We need the front chassis wall of a benchtop water purifier. It closes the wet cabinet and mains bay behind the front cover. Heights are above the bench, x from the centre, depths from the wall's front face.

The covers meet in a seam level with that face. Inside they are 157 mm from the centre up to height 268, then curve in at radius 1647 to a 7° lean; their top is at 549. Seam water must drain down in front, so a foam strip, 250 x 10 x 3 mm, seals under the top at 2 mm.

In front: the cover's toe, M4 screws at x ±100, depth 21, inner face at height 8.4, rising 1.2° forward; a pod bracket, heights 482 to 538. A 60 N pull acts on it at depth 127.

Behind: base, partition, and shelf (468 to 488). UV chambers at x 74 and 124: 3.5 mm tapping screws for their clips at 185 and 344, M4 earth tabs at 98.

A 6.35 mm tube passes at (36.5,226), a 7 mm cable at (0,524). Yearly: 500.

This wall seals, locates the front cover and carries the pod, so it is one 1.5 mm DC01 sheet, laser-cut and bent, then welded into the chassis and coated.

Its outline stays 0.5 mm inside the covers. At the top a lip 250 mm long folds backward at height 547. That leaves 2 mm under the cover, which squeezes the 3 mm foam by a third. The foam lies behind the seam, so water that gets in runs down the wall's front.

At the bottom a foot reaches 31.5 mm forward. It is bent 91.2° rather than 90°, so it lies flat in the toe, and takes two pressed-in M4 nuts 21 mm out.

The 60 N pull puts a couple of 60 x 127 / 56 = 136 N on the bracket's height. The shelf's joint backs the sheet at the lower end, and the folded lip stiffens it just above the upper end.

Tube and cable pass through 20 mm holes with grommets. The cable's hole opens into the mains bay just below the seam, and a plain grommet's 15 mm bore would leave 4 mm open round the 7 mm cable, where seam water can get in. So this hole takes a membrane grommet: its closed skin is pierced to 5 mm and grips the cable all round. It is threaded onto the cable before the plug is fitted, and pressed into the hole from the mains bay. The earth tabs get pressed-in nuts too.

The part in OpenSCAD (millimetres):

```openscad
/*
Front wall.

Its foot reaches forward into the front cover. Its lip carries a seal, so that what runs into the covers' seam drains down in front.

It is drawn lying on its back: y is the height above the bench, and z points forward from the rear face. The front face, from which depths count, is at z = 1.5.
*/

$fn = 96;

HALF = 160;
SKIRT = 5;
TOP = 552;
EDGE_R = 7;
BOW_R = 1650;
LEAN = 7;
SEAM_Y = 130;
SEAM_Z = 469;
KNEE_Z = SEAM_Z - BOW_R * sin(LEAN);
WALL = 3;
FORM_DRAFT = 1.2;
CLEAR_3 = 3.8;
GROMMET_HOLE = 20;
CLINCH_4 = [4, 5.4, 7.9, 2];
SHEET = 1.5;
BEND = 3;
SHORT_LIP = 10;
PLAY = 0.5;
FRONT_Y = 131;
PART_X = 20;
WET_X = PART_X + SHEET;
Y0 = FRONT_Y + SHEET;
STRIP = [250, SHORT_LIP, 3];
STRIP_Z = TOP - WALL - 2;
TOE_FIX = [for (x = [-100, 100]) [x, 20]];
RIBBON_Z = 524;
STAND_OFF = 15;
ROW_X = WET_X + STAND_OFF;
DISPENSE_Z = 226;
UV_X = [74, 124];
UV_Z = 110;
UV_CLIPS = [185, 344];
UV_TAB = 12;

foot = SKIRT + WALL * cos(FORM_DRAFT);
eps = 0.01;

module holes(places, d) {
    for (at = places)
        translate(at) circle(d = d);
}

// A bent edge on a plate that lies on z = 0 and ends at y = 0; it folds up.
module flange(width, length, angle) {
    steps = 24;
    way = [cos(angle), sin(angle)];
    turns = [for (i = [0:steps]) angle * i / steps - 90];
    outer = [for (a = turns) [0, BEND] + BEND * [cos(a), sin(a)]];
    inner = [for (i = [steps:-1:0])
        [0, BEND] + (BEND - SHEET) * [cos(turns[i]), sin(turns[i])]];
    rotate([90, 0, 90])
        linear_extrude(width, center = true)
            polygon(concat(
                [[-eps, 0]],
                outer,
                [outer[steps] + length * way, inner[0] + length * way],
                inner,
                [[-eps, SHEET]]
            ));
}

// The cabinet seen from the front, less the cover's wall and some play.
module wall_outline(bottom) {
    inset = WALL + PLAY;
    top = TOP - inset;
    r = EDGE_R - WALL;
    bow_r = BOW_R - inset;
    steps = 28;
    bow = [for (i = [0:steps])
        [HALF - BOW_R, KNEE_Z] + bow_r * [cos(LEAN * i / steps), sin(LEAN * i / steps)]];
    corner_x = bow[steps].x - (top - bow[steps].y) * tan(LEAN);
    centre = [corner_x - r * tan((90 - LEAN) / 2), top - r];
    corner = [for (i = [0:24])
        let (a = LEAN + (90 - LEAN) * i / 24)
        centre + r * [cos(a), sin(a)]];
    side = concat([[HALF - inset, bottom]], bow, corner);
    polygon(concat(
        side,
        [for (i = [len(side) - 1:-1:0]) [-side[i].x, side[i].y]]
    ));
}

module plate() {
    difference() {
        linear_extrude(SHEET)
            difference() {
                wall_outline(foot + BEND);
                holes([for (x = UV_X, z = UV_CLIPS) [x, z]], CLEAR_3);
                holes([for (x = UV_X) [x, UV_Z - UV_TAB]], CLINCH_4[1]);
                // the upper one takes a membrane grommet, which keeps seam water out of the mains bay
                holes([[ROW_X, DISPENSE_Z], [0, RIBBON_Z]], GROMMET_HOLE);
            }
        // room for the lip, with a relief at each end
        translate([-STRIP[0] / 2 - SHEET, STRIP_Z - BEND, -eps])
            cube([STRIP[0] + 2 * SHEET, 2 * BEND, SHEET + 2 * eps]);
    }
}

module front_wall() {
    difference() {
        union() {
            plate();
            translate([0, STRIP_Z - BEND, SHEET])
                mirror([0, 0, 1])
                    flange(STRIP[0], SHORT_LIP, 90);
            translate([0, foot + BEND, 0])
                mirror([0, 1, 0])
                    flange(250, 30, 90 + FORM_DRAFT);
        }
        // screws through the front cover's underside
        for (at = TOE_FIX)
            translate([
                at.x,
                SKIRT + at.y * sin(FORM_DRAFT),
                Y0 - SEAM_Y + at.y * cos(FORM_DRAFT)
            ])
                rotate([-90 - FORM_DRAFT, 0, 0])
                    cylinder(d = CLINCH_4[1], h = 2 * WALL);
    }
}

front_wall();
```
